Design the pinion for a small servo motor. The shaft is 1.5 mm across, with a straight knurl 1.56 mm over its crests, from 0.3 to 2.3 mm above the motor's boss. The pinion is pressed on there and must not slip at 4.1 mN m, stalled or at 11,800 rpm, its free speed on 6 V.

It drives an acetal wheel at 9 mm centres: 51 teeth, module 0.3, 20 degrees, shift -0.7, tip 15.62 mm, lying 0.9 to 1.7 mm above the boss. The reduction is 51:9.

The wheel is already in place when the motor is pushed up, shaft first, into a blind hole 4.5 mm across whose end is 2.7 mm above the boss. The teeth have to find each other unseen.

Yearly need: 200,000.

Nine teeth of module 0.3 leave little metal round a 1.5 mm shaft: 0.35 mm between bore and tooth root. Plastic could split over the knurl there, so I take free-cutting brass, turned and drilled from rod and then hobbed on its bore.

The bore is 1.5 mm, the size of the plain shaft, so only the knurl's crests bite. A 0.1 mm chamfer starts it on the shaft. At 2 mm it is as long as the knurl and covers the wheel's 0.8 mm face with room for end float at both sides.

A profile shift of 0.4 thickens the small teeth at the root. With the wheel's shift of -0.7 it leaves 2 x 0.3 x 0.3 x tan 20 = 0.07 mm of backlash.

Because the motor goes in blind, the upper end is turned to a nose: the tips drop 0.2 mm over the last 0.4 mm, and ease the teeth into mesh. The nose cannot do it alone: at its end the teeth still overlap the wheel's by 1.57 + 7.81 - 9 = 0.38 mm, so tooth can land on tooth. Push the motor up lightly while the servo's output is turned slowly, until the pinion slips into mesh; never force it.

CAD program (build123d, mm):

```python
"""Motor pinion. Its bore has the shaft's size, so that only the crests of the knurl bite. Its nose eases it into mesh.

Z is 0 at its lower end, 0.3 above the motor's boss, and points away from the motor."""

import math
from collections import namedtuple
from build123d import *

DRAFT = 0.5
LEAD_IN = 0.3
Gear = namedtuple("Gear", "teeth shift tip form")
Stage = namedtuple("Stage", "module pressure_angle centres face pinion wheel")
NEAR_CENTRES = 9
STAGE_1 = Stage(0.3, 20, NEAR_CENTRES, 0.8, Gear(9, 0.4, 3.54, 2.5), Gear(51, -0.7, 15.62, 14.64))
MOTOR_SHAFT = 1.5
PINION_LENGTH = 2
PINION_CHAMFER = 0.1
PINION_NOSE = (0.2, 0.4)


def lean(height):
    """How far a drafted wall moves in over this height."""
    return abs(height) * math.tan(math.radians(DRAFT))


def turn(points, x=0.0, y=0.0):
    """A half section of (radius, z) points and its upright axis at x, y: the arguments of revolve."""
    with BuildSketch(Plane((x, y, 0), x_dir=(1, 0, 0), z_dir=(0, -1, 0))) as half:
        with BuildLine():
            Polyline(*points, close=True)
        make_face()
    return half.sketch, Axis((x, y, 0), (0, 0, 1))


def socket(diameter, mouth, end, lead_in=LEAD_IN, drafted=False):
    """The half section of a hole with a lead-in at its mouth."""
    way, r = math.copysign(lead_in, end - mouth), diameter / 2
    return [(0, mouth), (r + lead_in, mouth), (r, mouth + way), (r - drafted * lean(end - mouth), end), (0, end)]


def polar(radius, angle):
    return radius * math.cos(angle), radius * math.sin(angle)


def toothed(tooth, teeth, z):
    """One tooth's outline, repeated round the axis."""
    outline = Wire([edge.rotate(Axis.Z, 360 * k / teeth) for k in range(teeth) for edge in tooth.edges()])
    with BuildSketch(Plane.XY.offset(z)) as plan:
        add(Face(outline))
    return plan.sketch


def gear_plan(stage, gear, z):
    """Involute teeth with fully round roots. A pinion has a tooth on +X, a wheel a gap."""
    module, teeth, tip, form = stage.module, gear.teeth, gear.tip / 2, gear.form / 2
    alpha, step = math.radians(stage.pressure_angle), math.tau / teeth
    pitch = module * teeth / 2
    base = pitch * math.cos(alpha)
    foot = max(base, form)
    thick = module * (math.pi / 2 + 2 * gear.shift * math.tan(alpha))
    middle = step / 2 if gear is stage.wheel else 0

    def roll(radius):
        return math.acos(base / max(radius, base))

    def angle(radius, side):
        return middle + side * (thick / (2 * pitch) + math.tan(alpha) - alpha - math.tan(roll(radius)) + roll(radius))

    radii = [foot + (tip - foot) * (k / 4) ** 1.5 for k in range(5)]
    with BuildLine() as tooth:
        for side in (-1, 1):
            flank = [polar(r, angle(r, side)) for r in radii]
            ThreePointArc(*flank[:3])
            ThreePointArc(*flank[2:])
            if form < base:
                Line(polar(form, angle(form, side)), flank[0])
        Line(polar(tip, angle(tip, -1)), polar(tip, angle(tip, 1)))
        TangentArc(polar(form, angle(form, 1)), polar(form, angle(form, -1) + step), tangent=polar(-1, angle(form, 1) - roll(form)))
    return toothed(tooth, teeth, z)


tip, (drop, length) = STAGE_1.pinion.tip / 2, PINION_NOSE
with BuildPart() as pinion:
    extrude(gear_plan(STAGE_1, STAGE_1.pinion, 0), PINION_LENGTH)
    revolve(*turn([(tip - drop, PINION_LENGTH), (tip + drop, PINION_LENGTH - 2 * length), (tip + drop, PINION_LENGTH)]), mode=Mode.SUBTRACT)
    revolve(*turn(socket(MOTOR_SHAFT, 0, PINION_LENGTH, PINION_CHAMFER)), mode=Mode.SUBTRACT)

result = pinion.part
```
